- Two windings for a door magnet, 325 turns each of 0.224 mm enamelled wire, are wound on this part, which then slides over an iron leg.
- Datum: the floor of the slots beside the leg.
- The leg is 12 mm wide and 153 mm long, with square ends. The slots are 6 mm wide and 17 mm deep; the top 2.5 mm must stay free for resin.
- The winding is 12 mm high and, with its tape, 3.8 mm thick.
- Beyond each end of the leg there are 11.7 mm, of which the last 3 mm must be resin.
- It insulates up to 24 V DC, runs warm day and night, and is potted after assembly.
- 40,000 a year.

Slot width is the scarce size: 6 mm must hold play, wall and winding. The bobbin takes 0.2 mm of play on each side of the slot and a 1.1 mm wall, which leaves 4.5 mm for the 3.8 mm of winding and tape.

It is 14.3 mm high, so it ends 2.7 mm below the top of the slot. Flanges about 1 mm thick leave at least 12.1 mm between them. The wall's corners are rounded, so the wire runs round without a sharp corner, and the whole is 165.2 mm long. Lengthwise the bore has 0.5 mm of play at each end, more than at the sides, as a long moulding varies more.

Glass-filled PBT keeps thin walls stiff when warm. The part is injection moulded, with two slides for the winding room. The 0.6° of draft thins the flanges toward their long edges and widens the bore from 12.4 mm at the top to 12.7 mm at the bottom, which helps it onto the leg.

CAD program (CadQuery, mm):

```python
"""Bobbin."""

from math import radians, tan
import cadquery as cq

LENGTH = 500
EDGE_R = 0.4
GAP = 0.3
CORE_L = 153
CORE_W = 35
MID_LEG = 12
SLOT_W = 6
BLOCK_L = 12.5
MAGNET_X = 149
MAGNET_L = 2 * (LENGTH / 2 - BLOCK_L - GAP - MAGNET_X)
BOBBIN_H, BOBBIN_WALL, BOBBIN_PLAY, BOBBIN_END_PLAY, BOBBIN_DRAFT = 14.3, 1.1, 0.2, 0.5, 0.6


def round_leg(offset):
    """The outline of the middle leg, grown by offset, and at the ends by the bobbin's further play."""
    return (
        cq.Sketch()
        .rect(CORE_L + 2 * (offset + BOBBIN_END_PLAY - BOBBIN_PLAY), MID_LEG + 2 * offset)
        .vertices()
        .fillet(offset)
    )


def winding_room():
    """What lies between the bobbin's flanges, which thin toward their long edges."""
    rise = CORE_W / 2 * tan(radians(BOBBIN_DRAFT))
    low, high = BOBBIN_WALL, BOBBIN_H - BOBBIN_WALL
    leg = cq.Workplane("XY").placeSketch(round_leg(BOBBIN_PLAY + BOBBIN_WALL)).extrude(BOBBIN_H)
    # the edges around the leg, where it meets the flanges
    around_leg = cq.selectors.BoxSelector(
        (-CORE_L / 2 - SLOT_W, -CORE_W / 2, 0),
        (CORE_L / 2 + SLOT_W, CORE_W / 2, BOBBIN_H),
        boundingbox=True,
    )
    return (
        cq.Workplane("YZ", origin=(-MAGNET_L / 2, 0, 0))
        .polyline([
            (0, low),
            (CORE_W / 2, low - rise),
            (CORE_W / 2, high + rise),
            (0, high),
            (-CORE_W / 2, high + rise),
            (-CORE_W / 2, low - rise),
        ])
        .close()
        .extrude(MAGNET_L)
        .cut(leg)
        .edges("not |Z")
        .edges(around_leg)
        .fillet(EDGE_R)
    )


def leg_opening(growth):
    """The outline of the hole for the middle leg, grown by the draft."""
    return (
        cq.Sketch()
        .rect(
            CORE_L + 2 * (BOBBIN_END_PLAY + growth),
            MID_LEG + 2 * (BOBBIN_PLAY + growth),
        )
        .vertices()
        .fillet(EDGE_R + growth)
    )


# the hole is narrowest at the top
leg_hole = (
    cq.Workplane("XY")
    .placeSketch(
        leg_opening(BOBBIN_H * tan(radians(BOBBIN_DRAFT))),
        leg_opening(0).moved(cq.Location(cq.Vector(0, 0, BOBBIN_H))),
    )
    .loft(ruled=True)
)

bobbin = (
    cq.Workplane("XY")
    .placeSketch(round_leg(SLOT_W - BOBBIN_PLAY))
    .extrude(BOBBIN_H)
    .cut(winding_room())
    .cut(leg_hole)
)

result = bobbin
```
